Hanging below a moving base plate, this post carries a 6900 ball bearing (10 x 22 x 6 mm) that rolls along the side of a beam and keeps an overhung stage upright. The bearing's lower face lies 40.4 mm below the plate, and an M6 thread in the plate takes the post. The bearing presses on the beam with up to 200 N. During assembly its distance from the beam must be adjustable by about half a millimetre each way, with the post in place. Ten a year are needed, for a dry laboratory.

Adjustment comes from eccentricity: the 6.4 mm screw hole is drilled 0.5 mm off the post's axis, so turning the post moves the bearing 0.5 mm either way. Hexagon bar, 17 mm across flats, gives the spanner its grip without extra milling.

The journal is turned to 10.01 mm for a light press. It ends 0.1 mm short of the bearing's face, so a washer clamps the inner ring. A 13 mm shoulder keeps the hexagon off the outer ring. Behind the end chamfer, the thinnest wall round the hole is 5 - 3.2 - 0.5 = 1.3 mm. The load makes 200 N x 37.4 mm = 7.5 N m at the plate. With only 7.5 N m / 8.1 mm = 0.9 kN of screw force the foot would tip over its edge, and keeping its whole face shut takes up to 4.3 kN, depending on how the post is turned. So the M6 screw is tightened to 5 kN, which takes about 0.2 x 6 mm x 5 kN = 6 N m. Stainless 303 turns well and needs no coating.

The model, in FreeCAD:

```python
"""Roller post. Its journal is a little short, so that the washer clamps the bearing's inner ring.

The origin is on the journal's axis, level with the bearing's lower face; z runs up to the plate, at 40.4.
"""

import math
import FreeCAD as App
import Part
from FreeCAD import Vector

LEAD_IN = 0.4  # chamfer at each seat and spigot

CELL = 25.4
UPPER_Z = 78
CAR_TOP = 32
ROLLER_ID = 10
ROLLER_W = 6
ROLLER_Z = 95
ROLLER_PRESS = 0.01
ROLLER_POST_AF = 17
ROLLER_SHOULDER = (13, 1)
ROLLER_BORE = 6.4
ROLLER_THROW = 0.5


def prism(z, points, length):
    corners = [Vector(x, y, z) for x, y in points]
    return Part.Face(Part.makePolygon(corners + corners[:1])).extrude(Vector(0, 0, length))


def turn(points):
    """Revolves corners (radius, z) about z."""
    corners = [Vector(x, 0, z) for x, z in points]
    return Part.Face(Part.makePolygon(corners + corners[:1])).revolve(Vector(0, 0, 0), Vector(0, 0, 1), 360)


def hexagon(af):
    return [(af / math.sqrt(3) * math.cos(k * math.pi / 3), af / math.sqrt(3) * math.sin(k * math.pi / 3)) for k in range(6)]


CROSS_Z = UPPER_Z + CELL + CAR_TOP
ROLLER_FOOT = ROLLER_Z - CROSS_Z
ROLLER_JOURNAL, ROLLER_POST_L = (0.1, ROLLER_W), -ROLLER_FOOT

r, (tip, seat), (shoulder, step) = (ROLLER_ID + ROLLER_PRESS) / 2, ROLLER_JOURNAL, ROLLER_SHOULDER
p = prism(seat + step, hexagon(ROLLER_POST_AF), ROLLER_POST_L - seat - step)
p = p.fuse(turn([(0, tip), (r - LEAD_IN, tip), (r, tip + LEAD_IN), (r, seat), (shoulder / 2, seat), (shoulder / 2, seat + step), (0, seat + step)]))
p = p.cut(Part.makeCylinder(ROLLER_BORE / 2, ROLLER_POST_L, Vector(ROLLER_THROW, 0, 0)))

result = p.removeSplitter()
Part.show(result)
```
